The lid closes a fan module from above and forms the upper part of its face. x is from the middle, y inward from the face, z from the underside; the top is at z = 94.

- Housing: inner faces at x = ±41, rivet holes at y = 40 and 150, z = 87.5. Length 160.
- Grille: top edge at z = 82, y = 12.
- Latch: a leaf spring 12 mm wide, riveted under the top at y = 41 and 49, bending from y = 37. Its tongue rises through the top between y = 5 and 14, and its end comes out through the face. The underside of its thumb tab, at z = 91, must stop after 2.8 mm; thumb force up to 25 N.
- Strap handle: its upper end is riveted at y = 5.5, under z = 82.
- Lens: 5 mm, at x = −33.3, z = 88.
- Fan board: hangs 8 mm below the top, screws at x = −25, y = 35 and 150.

32,000 a year.

I fold the front of the lid into a header: top, a 12 mm face, and a ledge running back to the grille at z = 82. The ledge closes the module above the grille, except under the lens, and gives the handle its upper rivet.

The latch needs one slot, 12.6 mm wide, cut across the front bend. On top it runs back to y = 16.5, so the tongue can rise. In the face it ends at z = 88.2, and that edge stops the tab after 2.8 mm. The stop thus protects the spring from a hard thumb without another part.

Side flanges, 11.5 mm deep, lie inside the housing and take two rivets each. Two 4.2 mm holes hold clinched standoffs for the board, and a 5.1 mm hole takes the lens.

At 32,000 a year this is a progressive-die part, in 1 mm galvanised steel.

The part in OpenSCAD (millimetres):

```openscad
// Fan lid.

$fn = 96;
eps = 0.01;

T = 1.2;   // sheet of the shell
TM = 1.0;  // sheet of cages and modules
FAN_W = 84;
FAN_H = 94;
FAN_L = 160;
HEADER_H = 12;
GRILLE_Y = 12;
PLATE_Y = 25;
LEAF_W = 12;
LEAF_ROOT = 37;
LATCH_SWING = 4.3;
BARB_Y = 5.5;
LENS_X = -33.3;
LENS_Z = 88;
LENS_D = 5;
FAN_PLUG_X = -25;
FAN_BOARD_HOLES = [[FAN_PLUG_X, 35], [FAN_PLUG_X, 150]];
SMALL = 2.4;
SMALL_HEAD = 4.6;

LID_RIVETS = [for (y = [40, 150]) [y, FAN_H - 6.5]];
HANDLE_RIVET = [0, 5.5];
LEAF_RIVETS = [for (y = [4, 12]) [0, LEAF_ROOT + y]];

w = FAN_W / 2 - TM;
low = FAN_H - HEADER_H;
neck = FAN_H - 3 - LEAF_ROOT * tan(LATCH_SWING);  // the slot's end stops the tab

function about(middle, size) = [middle - size / 2, middle + size / 2];

// A box between these faces.
module block(xs, ys, zs) {
    translate([xs[0], ys[0], zs[0]])
        cube([xs[1] - xs[0], ys[1] - ys[0], zs[1] - zs[0]]);
}

// Rectangle with its corner at the origin rounded.
module rounded_corner(size, r) {
    hull() {
        translate([r, r]) circle(r);
        polygon([[size[0], 0], size, [0, size[1]]]);
    }
}

// Profile of a sheet bent at the origin. Inside radius TM.
module fold(size) {
    difference() {
        rounded_corner(size, 2 * TM);
        translate([TM, TM]) rounded_corner(size, TM);
    }
}

module front() {
    translate([-w, 0, FAN_H])
        rotate([90, 0, 90])
            linear_extrude(2 * w)
                mirror([0, 1]) fold([PLATE_Y + 2, HEADER_H - 3]);
}

module lip() {
    translate([LENS_X + 6, 0, low])
        rotate([90, 0, 90])
            linear_extrude(w - LENS_X - 6)
                fold([GRILLE_Y, 5]);
}

module cover() {
    translate([0, FAN_L, FAN_H])
        rotate([90, 0, 0])
            linear_extrude(FAN_L - PLATE_Y - 5)
                for (side = [0, 1])
                    mirror([side, 0])
                        translate([-w, 0])
                            mirror([0, 1]) fold([w + eps, HEADER_H - 0.5]);
}

// Countersunk hole, down from the origin.
module csk_hole(d, head, angle, depth) {
    sink = head / 2 / tan(angle / 2);
    translate([0, 0, -depth]) cylinder(h = depth + eps, d = d);
    translate([0, 0, -sink])
        cylinder(h = sink + eps, r1 = 0, r2 = head / 2 + eps * tan(angle / 2));
}

module lid() {
    difference() {
        union() {
            front();
            lip();
            block(about(LENS_X, 9), [0, TM], [low, low + 4]);
            block(about(0, 2 * (w - 3)), [PLATE_Y, FAN_L], [FAN_H - TM, FAN_H]);
            cover();
        }
        block(about(0, LEAF_W + 0.6), [-eps, BARB_Y + 11], [neck, FAN_H + eps]);

        // lens
        translate([LENS_X, -eps, LENS_Z])
            rotate([-90, 0, 0])
                cylinder(h = T + eps, d = LENS_D + 0.1);

        // fan board standoffs
        for (p = FAN_BOARD_HOLES)
            translate([p[0], p[1], FAN_H - T])
                cylinder(h = T + eps, d = 4.2);

        // rivets
        for (p = LID_RIVETS)
            translate([0, p[0], p[1]])
                rotate([0, 90, 0])
                    cylinder(h = FAN_W, d = SMALL + 0.2, center = true);
        for (p = LEAF_RIVETS)
            translate([p[0], p[1], FAN_H])
                csk_hole(SMALL + 0.2, SMALL_HEAD, 120, 4);
        translate([HANDLE_RIVET[0], HANDLE_RIVET[1], low + TM])
            csk_hole(SMALL + 0.2, SMALL_HEAD, 120, 4);
    }
}

lid();
```
